- Closes the top of a rover's steering unit, ties its two side plates together and anchors a cable.
- Datum: the steering axis, and the upper edges of the side plates.
- Side plates: 8 mm thick, 44 mm long, 42 mm apart between centres. Each has two M3 threads in its upper edge, at x = ±21 and y = ±16 mm.
- The steering motor, 22 mm across, stands on the axis and ends 9 mm above the datum.
- A 5 mm cable crosses above along y, at x = 14 mm. Its clip is centred at y = 16 mm and has its M3 screw 9 mm nearer the axis. Allow for a hand's tug on the cable, about 50 N.
- Outdoors, with vibration. Eight a year.

The motor is taller than the side plates, so the lid of this unit has to be a frame around it. A flat plate does that. I cut it from 3 mm 5052 sheet, 50 by 44 mm, flush with the outside of the side plates.

The central hole is 23 mm, half a millimetre clear of the motor all round. The motor is held at its gearhead and must not be forced sideways here. Four 3.4 mm holes take the screws into the side plates.

The clip's screw goes into a thread in the plate itself at x = 5, y = 16 mm. Three millimetres give six turns of M3, enough for a tug on the cable, and no nut has to be held beside the motor. Nearly 4 mm of metal remain between that thread and the motor's hole.

The part in FreeCAD (millimetres):

```python
"""Knuckle top."""

import FreeCAD as App
import Part
from FreeCAD import Vector

CLEARANCE = {3: 3.4, 4: 4.5, 5: 5.5}
STEER_MOTOR = (46, 22, 30, 7)
KNUCKLE_W = 50
KNUCKLE_L = 44
KNUCKLE_SIDE_T = 8
KNUCKLE_SKIN = 3
KNUCKLE_SCREW_X = (KNUCKLE_W - KNUCKLE_SIDE_T) / 2
KNUCKLE_SCREW_Y = 16
BUS_CLIP_AT = (14, 16)
CLIP_ARM = 9


def corners(x, y):
    return [(a * x, b * y) for a in (-1, 1) for b in (-1, 1)]


def drill(d, points):
    """Cutters for holes through the skin."""
    return [Part.makeCylinder(d / 2, KNUCKLE_SKIN + 2, Vector(x, y, -1)) for x, y in points]


KNUCKLE_SCREWS = corners(KNUCKLE_SCREW_X, KNUCKLE_SCREW_Y)

top = Part.makeBox(KNUCKLE_W, KNUCKLE_L, KNUCKLE_SKIN, Vector(-KNUCKLE_W / 2, -KNUCKLE_L / 2, 0))
top = top.makeFillet(1.5, [e for e in top.Edges if e.BoundBox.ZLength > KNUCKLE_SKIN / 2])

holes = drill(STEER_MOTOR[1] + 1, [(0, 0)])
holes += drill(3, [(BUS_CLIP_AT[0] - CLIP_ARM, BUS_CLIP_AT[1])])
holes += drill(CLEARANCE[3], KNUCKLE_SCREWS)

result = top.cut(holes)
Part.show(result)
```
